- One sheet of a servo motor's stator core. The core is 55 mm long and is also the motor's outer wall.
- Datum: shaft axis, mm.
- Outline matches the castings at each end: cross, 96 over arms 59 wide, inside corners radius 7, outside corners radius 2.
- Rotor: eight poles, 50.2 across, 6,000 rpm, so 400 Hz in the iron.
- Winding: twelve coils, one to a tooth, 40 turns each of wire 0.74 over the enamel, on a 0.2 liner. The winding needle wants 2.2 between neighbouring coils.
- M5 tie screws pass at (42, -23) and each quarter turn.
- Moulded end rings press 2 mm pegs in at radius 36.8, at 45° and each quarter turn.
- Torque 10.5 N m at peak. The motor should be light.
- 2,200,000 sheets a year.

Over two million sheets a year means a progressive die, in M400-50A. At 0.5 mm thick, 110 sheets make the 55 mm core.

The bore is 51 mm, which leaves 0.4 mm round the rotor. Teeth are 7.2 mm wide with parallel sides, so a coil lies tight along its whole depth. The slots run from 26.8 to 35.5 mm. After liner, slot closure and needle gap, each coil side has about 28 mm², and 40 wires need 40 × 0.74² = 22 mm². The slot mouth is 2.6 mm.

The arms of the cross hold more iron than the flux needs. An 8 mm hole in each saves about 85 g over the core and still leaves some 6.5 mm of yoke between hole and slots. Tie holes are 5.5 mm, also outside the yoke.

The part in CadQuery (millimetres):

```python
"""Stator lamination."""

import math
import cadquery as cq

FRAME = 96
ARM = 59
HOLLOW_R = 7
EDGE_R = 2
TIE_AT = (42, -23)
TIE_HOLE = 5.5
SHEET = 0.5
TEETH = 12
BORE_D, TOOTH_W, SLOT_MOUTH = 51, 7.2, 2.6
SHOE_AT, YOKE_AT, SLOT_R = 26.8, 35.5, 0.5  # along a tooth, from the axis
LIGHTENING_AT, LIGHTENING_D = (41.5, 22.5), 8  # in each arm, outside the flux
PEG_D = 2
PEG_R = 36.8


def polar(radius, angle):
    return radius * math.cos(math.radians(angle)), radius * math.sin(math.radians(angle))


def spun(point, angle):
    """The point turned about the origin."""
    c, s = polar(1, angle)
    return point[0] * c - point[1] * s, point[0] * s + point[1] * c


def pinwheel(point):
    """The same place in each of the four arms."""
    return [spun(point, 90 * k) for k in range(4)]


def cross():
    return (
        cq.Workplane("XY")
        .box(FRAME, ARM, SHEET, centered=(True, True, False))
        .union(cq.Workplane("XY").box(ARM, FRAME, SHEET, centered=(True, True, False)))
        .edges("|Z and (>X or <X or >Y or <Y)")
        .fillet(EDGE_R)
        .edges(cq.selectors.BoxSelector((-ARM / 2 - 1, -ARM / 2 - 1, -1), (ARM / 2 + 1, ARM / 2 + 1, SHEET + 1)))
        .edges("|Z")
        .fillet(HOLLOW_R)
    )


def slot_corners():
    """The winding slot that lies along +x, between two teeth, open to the bore."""
    half, mouth, flank = 180 / TEETH, SLOT_MOUTH / 2, TOOTH_W / 2
    shoe = (SHOE_AT - mouth * math.sin(math.radians(half))) / math.cos(math.radians(half))
    side = [(BORE_D / 2 - 1, mouth), (shoe, mouth), spun((SHOE_AT, -flank), half), spun((YOKE_AT, -flank), half)]
    return [(x, -y) for x, y in side] + [(YOKE_AT / math.cos(math.radians(half)), 0)] + side[::-1]


PEG_PLACES = pinwheel(polar(PEG_R, 45))

# the corners at the mouth stay sharp
slot = (
    cq.Workplane("XY")
    .polyline(slot_corners())
    .close()
    .extrude(SHEET)
    .edges("|Z")
    .filter(lambda e: abs(abs(e.Center().y) - SLOT_MOUTH / 2) > 0.01)
    .fillet(SLOT_R)
)

lamination = (
    cross()
    .faces(">Z")
    .workplane(origin=(0, 0, 0))
    .hole(BORE_D)
    .pushPoints(pinwheel(TIE_AT))
    .hole(TIE_HOLE)
    .pushPoints(pinwheel(LIGHTENING_AT))
    .hole(LIGHTENING_D)
    .pushPoints(PEG_PLACES)
    .hole(PEG_D)
)
for k in range(TEETH):
    lamination = lamination.cut(slot.rotate((0, 0, 0), (0, 0, 1), 360 / TEETH * k))

result = lamination
```
